At each rear corner of the robot, the metal tail panel meets a plastic flank. The tail must come off for service; the flank stays. This part joins them from inside, and one shape should fit left and right.

Take the line where the two inner faces meet as datum.
- The faces turn by 13.6 degrees there, and the seam is about 205 mm long.
- Flank: 3 mm ASA, not to be drilled. Its inner face starts 5 mm from the seam and is flat for 25 mm more.
- Tail: 2 mm aluminium, with 4.5 mm holes for M4 screws from outside. They lie 13 mm from the seam, 60 mm above and below the part's middle. Fittings begin 30 mm from the seam.

The tail with its fittings weighs under 2 kg; at 3 g that is at most 60 N. Nobody can reach behind once the shell is on. Spray gets in. Make it for 200 a year.

The plastic side can't take screws and the metal side has to unscrew. So one leg is bonded to the flank, and the other carries threads.

It is a strip of 2 mm 5052, 160 mm long, with two 25 mm legs bent by 13.6 degrees so that each lies flat on its face. The glued leg offers about 160 x 20 mm. Even if one strap took the whole 60 N, the bond would see under 0.02 MPa on average. If the load pushes the tail inward, it also pries: the screws sit 13 + 15 = 28 mm from the bond's middle, and 60 N x 28 mm over 160 x 20² / 6 mm³ adds 0.16 MPa at the bond's edge. That makes 0.18 MPa, where a structural adhesive holds several; the length is there to line up the two panels along most of the seam.

Two 5.4 mm holes take M4 clinch nuts, because no hand reaches a loose nut. They sit 13 mm from the bend and 12 mm from the edge, at equal distances from the middle, so the strap can be turned end for end and fits both corners. Bare aluminium stands the spray.

The part in FreeCAD (millimetres):

```python
"""Seam strap. Laps the seam between tail and flank"""

import math
import FreeCAD as App
import Part
from FreeCAD import Vector


def polar(r, angle):
    """A point or offset in the YZ plane, with the angle from +y toward +z."""
    return Vector(0, r * math.cos(math.radians(angle)), r * math.sin(math.radians(angle)))


def on_tail(x, z):
    """The rear wall leans forward, and sweeps forward toward the corners"""
    return Vector(x, 372 - 0.28 * (z - 90) - 0.25 * (x - 190), z)


CLINCH_HOLE = {4: 5.4, 5: 6.4}
SEAM_L, SEAM_LEG, SEAM_T, SEAM_Z, SEAM_SCREWS = 160, 25, 2, 195, [(-60, -13), (60, -13)]  # straps, bonded to the flanks and screwed to the tail
TAIL_LEAN = 14.25

# The strap bends by the angle between the tail and the flank's rear wall
a, b, c = on_tail(200, SEAM_Z), on_tail(210, SEAM_Z), on_tail(200, SEAM_Z + 10)
flank_normal = (c - a).cross(b - a)
bend = math.degrees(polar(1, TAIL_LEAN).getAngle(flank_normal))

# Section of the sheet, with its outer faces meeting at the origin
r_in = SEAM_T
r_out = r_in + SEAM_T
centre = Vector(0, -r_out * math.tan(math.radians(bend / 2)), -r_out)
outer = [centre + polar(r_out, angle) for angle in (90 - bend, 90 - bend / 2, 90)]
inner = [centre + polar(r_in, angle) for angle in (90, 90 - bend / 2, 90 - bend)]
leg_out = polar(SEAM_LEG, -bend)
leg_in = leg_out - polar(SEAM_T, 90 - bend)
flat_out = Vector(0, -SEAM_LEG, 0)
flat_in = Vector(0, -SEAM_LEG, -SEAM_T)

section = Part.Wire([
    Part.LineSegment(leg_out, outer[0]).toShape(),
    Part.Arc(*outer).toShape(),
    Part.LineSegment(outer[2], flat_out).toShape(),
    Part.LineSegment(flat_out, flat_in).toShape(),
    Part.LineSegment(flat_in, inner[0]).toShape(),
    Part.Arc(*inner).toShape(),
    Part.LineSegment(inner[2], leg_in).toShape(),
    Part.LineSegment(leg_in, leg_out).toShape(),
])
section.translate(Vector(-SEAM_L / 2, 0, 0))
strap = Part.Face(section).extrude(Vector(SEAM_L, 0, 0))

# Screw holes into the tail
for x, y in SEAM_SCREWS:
    strap = strap.cut(Part.makeCylinder(CLINCH_HOLE[4] / 2, SEAM_T + 2, Vector(x, y, -SEAM_T - 1)))

result = strap
Part.show(result)
```
